A stepper motor drives the camshaft of a small high-pressure pump at 4 : 1, and this is the large gear. You choose the tooth size; the pinion will be cut to match and sits on an 8 mm motor shaft, 45 mm from the camshaft's axis. The two will overlap by 7 mm of face.

Measured from the shaft's 22 mm collar, the gear sits against the collar and the cam's back face must lie 8 mm ahead of it, against the gear. The seat is 17.01 mm in diameter, with a 5 mm key whose top is 10.5 mm from the axis.

The motor gives at most 520 N mm. The cam also pushes about 750 N axially through the gear into the collar. Speed is up to about 75 rpm, greased, in a closed housing. Quantity: 300 a year.

A 4 : 1 ratio at 45 mm centres means pitch diameters of 18 and 72 mm. Module 1.5 would leave the pinion 12 teeth, which are undercut at 20 degrees. Module 1 gives 18 and 72 teeth and avoids that.

The motor's 520 N mm becomes 58 N at the teeth. Over 7 mm of face that bends the gear's teeth at about 19 MPa, so plain C45 is enough without hardening.

The gear is also the spacer between cam and collar, so it stays a solid disc 8 mm thick with flat faces. The thrust bears on about 140 mm² of collar, some 5 MPa.

The 17.04 mm bore slides onto its seat, and the 5.06 mm keyway reaches 10.8 mm from the axis, clear of the key's top. The blank is turned and bored in one chucking, hobbed, broached and blackened.

The model, in CadQuery:

```python
"""Gear."""

from math import acos, cos, pi, radians, sin, tan
import cadquery as cq

MODULE = 1
GEAR_TEETH = 72
BACKLASH = 0.1
REAR_BEARING = (17, 40, 12, 24.4)
GEAR_W = 8
KEYWAY_W = 5.06
KEYWAY_TOP = 10.8
RUN_PLAY = 0.04
GEAR_BORE = REAR_BEARING[0] + RUN_PLAY


def gear_outline(teeth):
    """Involute teeth of 20 degrees, the first on +x."""
    pitch = MODULE * teeth / 2
    base, root, tip = pitch * cos(radians(20)), pitch - 1.25 * MODULE, pitch + MODULE

    def involute(r):
        return tan(acos(base / r)) - acos(base / r)

    def half(r):
        return (pi / 2 - BACKLASH / MODULE) / teeth + involute(pitch) - involute(max(r, base))

    def point(r, side, turn=0):
        angle = turn + side * half(r)
        return (r * cos(angle), r * sin(angle))

    radii = [root + (tip - root) * k / 4 for k in range(5)]
    outline = cq.Workplane("XY").moveTo(*point(root, -1))
    for k in range(teeth):
        turn = 2 * pi * k / teeth
        gap = turn + pi / teeth
        outline = (
            outline
            .spline([point(r, -1, turn) for r in radii[1:]], includeCurrent=True)
            .threePointArc((tip * cos(turn), tip * sin(turn)), point(tip, 1, turn))
            .spline([point(r, 1, turn) for r in radii[-2::-1]], includeCurrent=True)
            .threePointArc(
                (root * cos(gap), root * sin(gap)),
                point(root, -1, 2 * pi * (k + 1) / teeth),
            )
        )
    return outline.close()


def keyed_bore(d, h):
    keyway = cq.Workplane("XY").box(KEYWAY_TOP, KEYWAY_W, h, centered=(False, True, False))
    return cq.Workplane("XY").circle(d / 2).extrude(h).union(keyway)


gear = gear_outline(GEAR_TEETH).extrude(GEAR_W).cut(keyed_bore(GEAR_BORE, GEAR_W))

result = gear
```
